Single-acting lift cylinders need a screwed end piece that guides the rod, wipes it and stops the piston at full stroke.

Datum: top face of the cylinder's head; depths run down the axis.
- Head: 58 mm outside, thread M45 x 1.5 down to 28.
- Below that, the tube's mouth is 42 across. A 5 mm breather hole in its wall is centred at 49 and must stay open.
- The piston's flat top, a ring from 31 to 37.5 across, must stop at 42.
- Rod: 30 mm. It runs in a bought bush, 34 outside and 40 long, under a bought wiper, 38 outside and 5 high.
- Stop force: up to 20 kN, at 16 MPa on a 40 mm bore.
- The room above the piston holds no pressure.
- Removable for a new seal, with a hand tool. 600 a year.

The piece is round and threaded, and is mostly squeezed. I turn it from cast-iron bar, which cuts cleanly.

A 58 mm flange, 10 thick, seats on the head. Below it come the M45 thread and then a nose of 41.94 mm that centres the gland in the tube's mouth. The nose ends at 42, where it stops the piston and leaves the breather open.

The stop force runs up the nose into the thread. On the piston's ring it presses with 20,000 / 350 = 57 MPa. The thinnest wall, round the bush, is 4 mm and sees about 42 MPa.

The wiper's seat is sunk 5 deep in the flange, and the bush's seat follows for 40 mm, so the rod is guided over more than its own diameter. A lip with a 31 mm bore keeps the bush from sliding down. Two 5 mm holes in the flange take a pin spanner.

The model, in build123d:

```python
"""Gland."""

from functools import cache
from math import cos, radians, sin
from build123d import *

ROD_D = 30
HEAD_OD = 58
MOUTH_D = 42
ROD_BUSH = (34, 40)
HEAD_SOCKET, HEAD_H, GLAND_THREAD, GLAND_FLANGE, GLAND_NOSE = 12, 40, 45, 10, 14
DOWN = (0, 0, -1)
STAND = (Align.CENTER, Align.CENTER, Align.MIN)


def outline(*corners):
    """A closed outline through corners (u, v) or (u, v, radius)."""
    with BuildSketch() as sketch:
        Polygon(*[corner[:2] for corner in corners], align=None)
        for u, v, radius in (corner for corner in corners if len(corner) > 2):
            fillet(sketch.vertices().sort_by_distance((u, v, 0))[0], radius)
    return sketch.sketch


def around(radius, count, start=0, centre=(0, 0)):
    return [(centre[0] + radius * cos(radians(start + 360 * k / count)), centre[1] + radius * sin(radians(start + 360 * k / count))) for k in range(count)]


def aim(point, way):
    """A place whose z axis points along way."""
    return Plane(tuple(point), z_dir=way).location


def bore(d, depth, way, *points):
    """Holes that start at the points and run along way."""
    with Locations(*[aim(point, way) for point in points]):
        Cylinder(d / 2, depth, align=STAND, mode=Mode.SUBTRACT)


def turned(*profile):
    """Revolves a half section of (radius, z) corners about z."""
    with BuildSketch(Plane.XZ) as half:
        add(outline(*profile))
    revolve(half.sketch, Axis.Z)


@cache
def make_gland():
    r, thread, nose, neck, bush = HEAD_OD / 2, GLAND_THREAD / 2, MOUTH_D / 2 - 0.03, ROD_D / 2 + 0.5, ROD_BUSH[0] / 2
    tip, wiper = HEAD_SOCKET - HEAD_H - GLAND_NOSE, GLAND_FLANGE - 5
    with BuildPart() as gland:
        turned((neck, tip), (nose - 1, tip), (nose, tip + 1), (nose, -22), (thread, thread - nose - 22), (thread, -4), (thread - 1.5, -4), (thread - 1.5, 0), (r, 0),
               (r, GLAND_FLANGE - 1), (r - 1, GLAND_FLANGE), (19, GLAND_FLANGE), (19, wiper), (bush + 0.5, wiper), (bush, wiper - 0.5), (bush, wiper - ROD_BUSH[1]), (neck, wiper - ROD_BUSH[1]))
        bore(5, 6, DOWN, *[(*at, GLAND_FLANGE) for at in around(24, 2)])  # for a pin spanner
    return gland.part


result = make_gland()
```
